We need the rear half of a liquid manifold. Its front face covers open channels in a clear copolyester block of 64 x 29 mm, x -28 to 36 and z ±14.5, one upper corner R10. On its rear sit:

- three valves at x -11, 0 and 11, with M2 screws at z ±9.5. Ports, 1.5 mm: z 0 and 4.5 on each, and z -4.5 on the middle one;
- two M5 hose barbs at (±21.5, 6), thread 6 mm, each with a 5 x 1 O-ring under its collar;
- a 1/4-28 pressure sensor at (21.5, -7). Its 3 mm nose ends 7 mm from the collar and must lie flush with the channels; a 3 x 1 O-ring seals round the nose.

M3 screws pass at (-22.5, -8.5) and (29, -3), 3 mm dowels at (-24, -2.5) and (31, 7). Valves get replaced in service. 8 bar, alcohol, diluted bleach. 300 a year.

The sensor fixes the thickness: its face is 7 mm from its collar, so a 7 mm plate puts it flush with the channels. The material is the block's own copolyester, because the two are to be joined by heat and must soften alike.

All ports and threads are milled from the valves' side; the bonding face is cut last, flat and clean.

Valves come off in service, and M2 threads cut in plastic would wear out. Their screws go into brass inserts in 3 mm holes, 5.5 mm deep, which leaves 1.5 mm of plate before the channels.

Every O-ring has 1 mm cord in a 0.8 mm gap, a squeeze of one fifth. The barbs' rings lie in seats 7.5 mm across. The sensor's ring lies at the bottom of its bore, 1.5 mm from the bonding face, so liquid never reaches the thread. At 8 bar the sensor is pushed out with about 16 N over the ring's 5 mm, little for a 1/4-28 thread.

The model, in build123d:

```python
"""Manifold plate. Heat-bonded over the channels, which also anneals both; the valves screw into brass inserts and seal with their own gaskets, barbs and sensor on O-rings."""

from build123d import *

CORE = {2: 1.6, 2.5: 2.05, 3: 2.5, 4: 3.3, 5: 4.2, 6.35: 5.5}
CLEAR = {2: 2.4, 3: 3.4, 4: 4.5, 5: 5.5}
FORE = (0, -1, 0)
AFT = (0, 1, 0)
SIDES = (-1, 1)
SLIP = 0.05  # play of a dowel in the piece that it locates
DOWEL_D = 3
SEAL_GAP = 0.8
BARB_SEAT = 7.5
BAY_R = 10
MANIFOLD_X = (-28, 36)
MANIFOLD_H = 29
VALVE_PLATE_T = 7
MANIFOLD_SCREWS = [(-22.5, -8.5), (29, -3)]
MANIFOLD_DOWELS, INSERT_D, INSERT_DEPTH = [(-24, -2.5), (31, 7)], 3, 5.5
GAUGE, GAUGE_NOSE, GAUGE_DEPTH, GAUGE_THREAD = (21.5, -7), 3, 5.5, 4  # the pressure sensor's 1/4-28 port; its diaphragm is flush with the wall of the channel that it faces
VALVES, PORT_PITCH, VALVE_SCREW_Z, BARBS = (-11, 0, 11), 4.5, 9.5, [(s * 21.5, 6) for s in SIDES]
VALVE_PORTS = [(x, z * PORT_PITCH) for x in VALVES for z in ((0, 1) if x else (-1, 0, 1))]
PASSAGE = 1.5


def outline(corners, plane=Plane.XY):
    """Polygon through (u, v), (u, v, radius) or (u, v, 0, chamfer)."""
    with BuildSketch(plane) as sketch:
        Polygon(*(c[:2] for c in corners), align=None)
        for u, v, *edge in corners:
            if any(edge):
                corner = sketch.sketch_local.vertices().sort_by_distance((u, v, 0))[0]
                fillet(corner, edge[0]) if edge[0] else chamfer(corner, edge[1])
    face = sketch.sketch.face()
    return face if face.normal_at().dot(plane.z_dir) > 0 else -face


def facing(at, way):
    """A place whose z points along way."""
    return Location(Plane(at, z_dir=way))


def drill(points, way, d, depth):
    """Holes that start at the points and run along way."""
    with Locations(*(facing(p, way) for p in points)):
        Cylinder(d / 2, depth, align=(Align.CENTER, Align.CENTER, Align.MIN), mode=Mode.SUBTRACT)


def at_y(y):
    """Sketch plane seen from the front: u is x, v is z, and it extrudes toward the front."""
    return Plane.XZ.offset(-y)


def on_y(points, y, centre=(0, 0)):
    return [(centre[0] + x, y, centre[1] + z) for x, z in points]


VALVE_SCREWS = [(x, s * VALVE_SCREW_Z) for x in VALVES for s in SIDES]


def manifold_outline(y):
    (left, right), h = MANIFOLD_X, MANIFOLD_H / 2
    return outline([(left, -h, 1), (right, -h, 1), (right, h, 0, 2), (left, h, BAY_R)], at_y(y))


with BuildPart() as plate:
    extrude(manifold_outline(0), -VALVE_PLATE_T)
    for points, d in ((MANIFOLD_SCREWS, CLEAR[3]), (MANIFOLD_DOWELS, DOWEL_D + SLIP), (VALVE_PORTS, PASSAGE), (BARBS, 5), ([GAUGE], GAUGE_NOSE + 0.1)):
        drill(on_y(points, 0), AFT, d, VALVE_PLATE_T)
    for points, d, depth in ((VALVE_SCREWS, INSERT_D, INSERT_DEPTH), (BARBS, BARB_SEAT, SEAL_GAP), ([GAUGE], CORE[6.35], GAUGE_DEPTH), ([GAUGE], 6.35, GAUGE_THREAD)):
        drill(on_y(points, VALVE_PLATE_T), FORE, d, depth)

result = plate.part
```
